The roller head of a paper crumpler hangs on this rod, and a drive hub spins round its right end. Measured from the machine's centre plane, right positive, a bush of 16 mm bore at -361 mm and a 12 mm wide clamp at +411 mm carry it. Head plates with 15.9 mm bores stand at 283 to 293 mm on both sides, each hanging up to 100 N on it. The hub's two needle bearings, for a 15.875 mm shaft and without inner rings, run at 294 to 302 and 345 to 353 mm, at 625 rpm, with up to 200 N of belt and chain pull centred near 324 mm. Guide plates, spring eyes and a sensor clamp at -374 mm share the rod and must be free to move along it. One is needed a year, for a dry, dusty room.

The needles roll directly on the rod, so its surface is a bearing race. Soft steel would be marked, so I take hardened, ground shafting of 15.875 mm, which also slips into the 15.9 mm bores. It is only cut to length.

For strength I take the rod as a beam on its two supports. The right one then carries 271 N, and the moment at the right head plate is 271 N × 123 mm - 200 N × 36 mm = 26.1 N m. On a section modulus of 393 mm³ that is 67 MPa, which is low for this steel.

Because neighbours must slide, there are no flats, grooves or shoulders. Set screws and clamp collars hold everything. The rod runs from -494 to +443 mm, 937 mm in all, past the last part at each end. A 0.8 mm chamfer leads both ends into bores and needle cages.

The part in FreeCAD (millimetres):

```python
"""Front rod. It lies along Z, which points to the machine's right; z = 0 is its left end, at -494 mm from the centre plane."""

import FreeCAD as App
import Part
from FreeCAD import Vector

ROD = 15.875
LEAD_IN = 0.4

d, left, right = ROD, -494, 443
part = Part.makeCylinder(d / 2, right - left, Vector(0, 0, 0))
part = part.makeChamfer(2 * LEAD_IN, [e for e in part.Edges if isinstance(e.Curve, Part.Circle)])

result = part
Part.show(result)
```
